A depth camera looks out of a robot's forehead through a slot and needs a window that hides and protects it. The slot has round ends, measures 86 x 11 mm and faces 20 degrees downward. The forehead is curved, and the slot has a flat ledge 1.5 mm wide all round, which lies about 2.5 mm behind the forehead's skin at the slot's ends and 7 mm in the middle. The camera's front lies 1.8 mm behind the ledge's face. It works in infrared with two lenses 50 mm apart, and sees 87 degrees across and 58 degrees up and down. The window should lie flush, look dark from outside and stay put without visible fixings. It is used indoors, and 50 are wanted a year.

The camera measures distance by comparing what its two lenses see. A curved pane would bend their sight lines differently, so this one is flat, even though the forehead is not.

I choose cast acrylic in the black grade that lets infrared through: dark to the eye, clear to the camera. At 1.5 mm thick it does not lie flush, as was wanted: its face is about 1 mm behind the forehead's skin at the slot's ends and 5 mm in the middle. A thicker pane could be flush at the ends only, because a flat one cannot follow the curve. For the window to lie flush, the forehead must be made flat round the slot, level with the pane's face.

The pane measures 85.6 x 10.6 mm, which leaves 0.2 mm all round in the slot for tolerance and a little glue. The ledge carries it along the whole edge, so glue there stays out of the view.

A laser cuts the outline from sheet and leaves a smooth edge. For 50 pieces a year no tool would pay, and a scratched window is cheap to replace.

The part in build123d (millimetres):

```python
"""Brow window. A flat pane of cast acrylic, in the black grade that passes infrared."""

import math
from build123d import *

ADD = Mode.ADD


def polar(r, angle, centre=(0, 0)):
    return centre[0] + r * math.cos(math.radians(angle)), centre[1] + r * math.sin(math.radians(angle))


def hull(*circles):
    """A belt round (u, v, d) circles."""
    if sum(a[0] * b[1] - b[0] * a[1] for a, b in zip(circles, circles[1:] + circles[:1])) < -1e-6:
        circles = circles[::-1]
    normals = []
    for a, b in zip(circles, circles[1:] + circles[:1]):
        span = math.hypot(b[0] - a[0], b[1] - a[1])
        normals.append(math.degrees(math.atan2(b[1] - a[1], b[0] - a[0]) - math.acos((a[2] - b[2]) / 2 / span)))
    edges = []
    for k, (a, b) in enumerate(zip(circles, circles[1:] + circles[:1])):
        first, sweep = normals[k - 1], (normals[k] - normals[k - 1]) % 360
        edges.append(Edge.make_three_point_arc(*(polar(a[2] / 2, first + sweep * t, a) for t in (0, 0.5, 1))))
        edges.append(Edge.make_line(polar(a[2] / 2, normals[k], a), polar(b[2] / 2, normals[k], b)))
    return Face(Wire(edges))


def slot(a, b, width):
    return hull((*a, width), (*b, width))


def pad(sketch, plane, start, end, mode=ADD):
    """Extrudes a sketch, or several, drawn on plane, from start to end along its normal."""
    faces = [face for item in (sketch if isinstance(sketch, list) else [sketch]) for face in item.faces()]
    low, high = sorted((start, end))
    return extrude([plane.offset(low) * face for face in faces], amount=high - low, dir=plane.z_dir, mode=mode)


def along_z(sketch, z0, z1, mode=ADD):
    return pad(sketch, Plane.XY, z0, z1, mode)


def one(part):
    """The finished piece, as a single solid."""
    (solid,) = part.solids()
    return solid


BROW = (86, 11)
PANE = 1.5


def brow_plan(inset=0):
    width, height = BROW
    return slot(((height - width) / 2, 0), ((width - height) / 2, 0), height - 2 * inset)


with BuildPart() as window:
    along_z(brow_plan(0.2), -PANE, 0)

result = one(window.part)
```
